Design the hub on which a suspension lever of a small tracked vehicle swings. It turns up to 12° on a fixed 20 mm pin between two walls whose faces are 160 mm apart.

A bronze bush sits in each end of the hub: body 24 mm in diameter and 20 long, flange 32 in diameter and 6.7 thick. Hub and flanges together should have 0.6 mm of end play between the walls. Grease comes out of the pin at mid-length and must reach both bushes.

Two lever plates, 6 or 8 mm thick, are joined to the hub for good. Their inner faces lie between 50 and 66 mm from its middle, depending on the lever, and their holes will be cut to suit you. Worst load: 3.7 kN across the pin, the whole vehicle and its jet's push at the steepest aim on one pivot. Mud and water all round. 360 a year.

Length follows from the walls: 160 less two flanges of 6.7 and 0.6 of play leaves 146 mm.

I use one plain S235 tube, 32 outside and 24 inside when finished, because it welds readily to the lever plates. The 32 mm matches the bush flanges, so side loads spread over the full end face. The 4 mm wall is hardly stressed: 1.85 kN at each end, 9 mm from plate to bush, makes 17 N m and about 8 MPa.

The tube is bought as 32 x 5, with a 22 mm bore. Its ends are faced and their outer edges chamfered by 0.5 on the lathe. Welding pulls the bore out of true, so it is opened and reamed to 24 from end to end only after the plates are on, and its mouths are chamfered by 0.5 last. Both bushes then sit in one straight bore. Between them 106 mm of bore stays free round the pin and holds the grease.

The part in build123d (millimetres):

```python
"""Pivot tube."""

from build123d import *

BAY = 80
TUBE_D = 32
BUSH_D = 24
BUSH_FLANGE = 7


def closed(runs):
    """The face inside runs (a point, or three points of an arc), joined by lines."""
    edges = []
    for run, after in zip(runs, runs[1:] + runs[:1]):
        if len(run) == 3:
            edges.append(Edge.make_three_point_arc(*run))
        if (Vector(run[-1]) - Vector(after[0])).length > 1e-6:
            edges.append(Edge.make_line(run[-1], after[0]))
    face = Face(Wire(edges))
    return face if face.normal_at().Z > 0 else -face


def section(*corners):
    """The half section of a round piece, from (diameter, z); a third number chamfers that corner."""
    p, points = [Vector(c[0] / 2, c[1]) for c in corners], []
    for k, corner in enumerate(corners):
        points += [p[k] + (q - p[k]).normalized() * corner[2] for q in (p[k - 1], p[(k + 1) % len(p)])] if len(corner) == 3 else [p[k]]
    return Plane.XZ * closed([[q] for q in points])


def both_ends(*corners):
    """The corners of a section that is the same on both sides of z = 0."""
    return *corners, *[(c[0], -c[1], *c[2:]) for c in corners[::-1]]


# Its bore is reamed from end to end once the plates are welded on
end = BAY - BUSH_FLANGE
with BuildPart() as p:
    revolve(section(*both_ends((TUBE_D, end, 0.5), (BUSH_D, end, 0.5))), Axis.Z)

result = p.part
```
